It carries the flat filter cloth of a pool robot, through which water rises from the dirt tray. The owner lifts it out to rinse. Datum: centre of the tray's seat, z up, mm.
- Seat: a wall 2.3 thick, outer edge an oval of 295 × 315, with four bays 52 wide that reach in to 106 from the centre at the sides and 116 at the ends. Two posts, 2.4 × 3 and 4 high, stand 18 apart in each bay, against the wall at its back.
- Tray's collar: a ring round the pod, 118 to 125 across, ends at z 0 and carries the frame's middle.
- Cover: sixteen ribs end over the rim at z 6.6.
- Pod: 117 across, through the middle. A foam ring under its flange, 117 to 125 across and 3 thick, hangs from z 12; squeeze it by a third.
- Cloth: polyester, 180 µm, 0.3 thick.
- A clogged cloth is pushed up with 2 kPa.
- Drops on by hand; chlorinated water; 50,000 a year.

Dirt must not slip past the cloth's edge, so PP is moulded straight onto the cloth and no joint is left there.

The frame lies flat on the seat, and an apron 4 mm deep hangs outside the wall. It has 0.5 mm of play, and 0.9 mm at its mouth, so the frame drops on even if it shrinks unevenly. Slots in the frame take the posts.

A clogged cloth of about 0.05 m² lifts with 2 kPa × 0.05 m² = 100 N. An upright rim reaches z 6.5, 0.1 mm under the ribs, which take 6 N each. Eight spokes, 9 mm wide with upright webs, brace the cloth between rim and hub. The rim may still bow up between ribs by about 1 mm, to be tested. The apron then still laps the wall by 3 mm and stops coarse dirt, but grains up to its 0.5 mm of play get past, which the cloth would stop. If the test shows a gap over 0.18 mm, the cover needs more ribs, first at the bays, where it has none.

The frame's own collar ends at z 10 and squeezes the foam to 2 mm.

CAD program (CadQuery, mm):

```python
"""Filter frame, built from the centre of its seat, z = 0. SEAM_Z, FILTER_Z, FRAME_Z, POD_SEAM and GASKET_Z count from the pool's floor, 76 lower."""

import math
import cadquery as cq

STRETCH = 10  # every oval of the body is this much longer, each way, than it is wide
SEAM_Z = 76  # cover on tray
FILTER_Z = SEAM_Z
SEAT_HALF = 147.3
COLLAR_R = 60  # opening for the pod
NOTCH_HALF, NOTCH_BACK, NOTCH_R = 26, 29, 14  # the filter's notch round each stem
GUIDE_X, GUIDE_W, GUIDE_L = 9, 2.4, 3  # two posts in each notch
STEM_X = 135  # the end stems stand STRETCH further out
MESH_T, MESH_HOLE, FRAME_T, FRAME_Z = 0.3, 130, 3, 82.5
APRON_T, APRON_H, APRON_PLAY, APRON_LEAD = 1.5, 4, 0.5, 0.4  # the frame's apron hangs round the inner wall, and its mouth is wider by the lead
RIM_DIP, RIM_DIP_W, RIM_DIP_H = 27, 24, 2.5  # degrees from each end, width, depth
HUB_W, HUB_L, HUB_R, SPOKE_W, SPOKE_ANGLE = 150, 136, 30, 9, 50
POD_SEAM = 93.5
FLANGE_T = 5.5
GASKET_SQUEEZED = 2
GASKET_Z = POD_SEAM - FLANGE_T - GASKET_SQUEEZED


def pos(x, y, z=0):
    return cq.Location((x, y, z))


def rot(degrees):
    return cq.Location((0, 0, 0), (0, 0, 1), degrees)


ENDS = [rot(0), rot(180)]
END_STEMS = [turn * pos(0, -STEM_X - STRETCH) for turn in ENDS]  # -y of each points outward
SIDE_STEMS = [turn * pos(STEM_X, 0) * rot(90) for turn in ENDS]


def tan(degrees):
    return math.tan(math.radians(degrees))


def polar(radius, degrees):
    return radius * math.cos(math.radians(degrees)), radius * math.sin(math.radians(degrees))


def rounded(width, length, corner):
    sketch = cq.Sketch().rect(width, length)
    return sketch.vertices().fillet(corner).reset() if corner else sketch


def loft(*sections):
    return cq.Workplane().placeSketch(*sections).loft(ruled=True)


def slab(width, length, root, tip, corner=0.0, draft=1.0):
    """A rib, pad or pocket along z, with those sizes at its root, drafted toward its tip."""
    less = abs(tip - root) * tan(draft)
    return loft(
        rounded(width, length, corner).moved(pos(0, 0, root)),
        rounded(width - 2 * less, length - 2 * less, corner and corner - less).moved(pos(0, 0, tip)),
    )


def copies(shape, places):
    return cq.Workplane().newObject([shape.val().moved(place) for place in places])


def guide_places():
    return [at * pos(side * GUIDE_X, NOTCH_BACK - GUIDE_L / 2 - 0.1) for at in END_STEMS + SIDE_STEMS for side in (1, -1)]


def mouth_touch(along, across, wide, radius):
    """Where the rounding of a bay's mouth touches the oval: the oval's parameter and the direction of its normal, in degrees from the bay's axis."""
    touch = lean = 0.0
    for _ in range(40):
        lean = math.atan2(along * math.sin(touch), across * math.cos(touch))
        touch = math.asin((wide + radius + radius * math.sin(lean)) / across)
    return math.degrees(touch), math.degrees(lean)


def filter_outline(inset, z):
    """The oval of the filter's seat at that height, with a bay round each stem, and that much inside the seat's outer edge."""
    half = SEAT_HALF - inset
    wide, corner, mouth = NOTCH_HALF + inset, NOTCH_R + inset, 12 - inset
    reach = (half, half + STRETCH)
    touches = [mouth_touch(reach[i], reach[1 - i], wide, mouth) for i in (0, 1)]
    edges = []
    for i in range(4):  # sides and ends in turn, each bay and then the oval up to the next
        touch, lean = touches[i % 2]
        back = STEM_X + STRETCH * (i % 2) - NOTCH_BACK - inset
        x, y = polar(reach[i % 2], touch)[0] - polar(mouth, lean)[0], wide + mouth
        corner_x, corner_y = polar(corner, 135)
        middle_x, middle_y = polar(mouth, (lean - 90) / 2)
        touch_x, touch_y = polar(mouth, lean)
        flank = [
            (back, wide - corner),
            (back + corner + corner_x, wide - corner + corner_y),
            (back + corner, wide),
            (x, wide),
            (x + middle_x, y + middle_y),
            (x + touch_x, y + touch_y),
        ]
        bay = [(u, -v) for u, v in reversed(flank)] + flank
        p = [cq.Vector((rot(90 * i) * pos(u, v)).toTuple()[0]) for u, v in bay]
        edges += [
            cq.Edge.makeThreePointArc(p[0], p[1], p[2]),
            cq.Edge.makeLine(p[2], p[3]),
            cq.Edge.makeThreePointArc(p[3], p[4], p[5]),
            cq.Edge.makeLine(p[5], p[6]),
            cq.Edge.makeThreePointArc(p[6], p[7], p[8]),
            cq.Edge.makeLine(p[8], p[9]),
            cq.Edge.makeThreePointArc(p[9], p[10], p[11]),
            cq.Edge.makeEllipse(
                half,
                half + STRETCH,
                angle1=90 * i + touch,
                angle2=90 * (i + 1) - touches[(i + 1) % 2][0],
            ),
        ]
    return cq.Sketch().face(cq.Wire.assembleEdges(edges)).moved(pos(0, 0, z))


def plate(inset, z, thickness):
    return cq.Workplane().placeSketch(filter_outline(inset, z)).extrude(thickness)


def seat_places(angle):
    """The four points of the seat's edge that lie at that angle from the ends; -y of each points outward."""
    along, aside = polar(1, angle)
    reach = 1 / math.hypot(aside / SEAT_HALF, along / (SEAT_HALF + STRETCH))
    return [turn * rot(side * angle) * pos(0, -reach) for turn in ENDS for side in (1, -1)]


def make_filter_mesh():
    """Woven polyester, 180 micron openings."""
    return plate(1.2, 0, MESH_T).cut(cq.Workplane().circle(MESH_HOLE / 2).extrude(1, both=True))


def filter_plastic():
    """The frame, from its seat upward; an apron hangs round it."""
    edge, web, collar = -APRON_PLAY - APRON_T, FRAME_Z - FILTER_Z, GASKET_Z - FILTER_Z
    spokes = [rot(angle) for angle in (0, 90, SPOKE_ANGLE, -SPOKE_ANGLE)]
    windows = (
        plate(7.5, -1, FRAME_T + 2)
        .cut(slab(HUB_W, HUB_L, -2, FRAME_T + 2, HUB_R, 0))
        .cut(copies(slab(SPOKE_W, 400, -2, FRAME_T + 2, 0, 0), spokes))
    )
    webs = (  # a web on each spoke, and round the hub
        slab(HUB_W - 4, HUB_L - 4, FRAME_T - 1, web, HUB_R - 2)
        .union(copies(slab(2.6, 400, FRAME_T - 1, web), spokes))
        .cut(slab(HUB_W - 9, HUB_L - 9, web + 1, FRAME_T - 2, HUB_R - 4.5))
        .intersect(plate(2, 0, 20))
    )
    rim = (
        loft(filter_outline(0.6, FRAME_T - 1), filter_outline(0.8, web))
        .cut(loft(filter_outline(3.7, FRAME_T - 1), filter_outline(3.5, web)))
        .cut(copies(slab(RIM_DIP_W + 4, 30, web + 0.5, web - RIM_DIP_H, 0, 45), seat_places(RIM_DIP)))
    )
    apron = loft(filter_outline(edge + 0.1, -APRON_H), filter_outline(edge, 0)).cut(
        loft(filter_outline(-APRON_PLAY - APRON_LEAD, -APRON_H), filter_outline(-APRON_PLAY, 0))
    )
    guide = slab(GUIDE_W + 0.2, GUIDE_L + 0.4, 0, FRAME_T, 0, -0.6).union(
        slab(GUIDE_W + 0.2, GUIDE_L + 0.4, 0, -APRON_H, 0, -2)
    )
    seat = (  # the pod's gasket bears on this collar
        cq.Workplane("XZ")
        .polyline([(0, FRAME_T - 1), (COLLAR_R + 2.1, FRAME_T - 1), (COLLAR_R + 2, collar - 1.2), (COLLAR_R + 0.6, collar), (0, collar)])
        .close()
        .revolve(360, (0, 0), (0, 1))
    )
    opening = cq.Solid.makeCone(COLLAR_R - 0.9, COLLAR_R - 0.9 - collar * tan(0.6), collar)
    return (
        plate(edge, 0, FRAME_T)
        .cut(windows)
        .union(apron)
        .union(rim)
        .union(webs)
        .cut(copies(guide, guide_places()))
        .union(seat)
        .cut(cq.Workplane(obj=opening))
    )


result = filter_plastic().cut(make_filter_mesh())
```
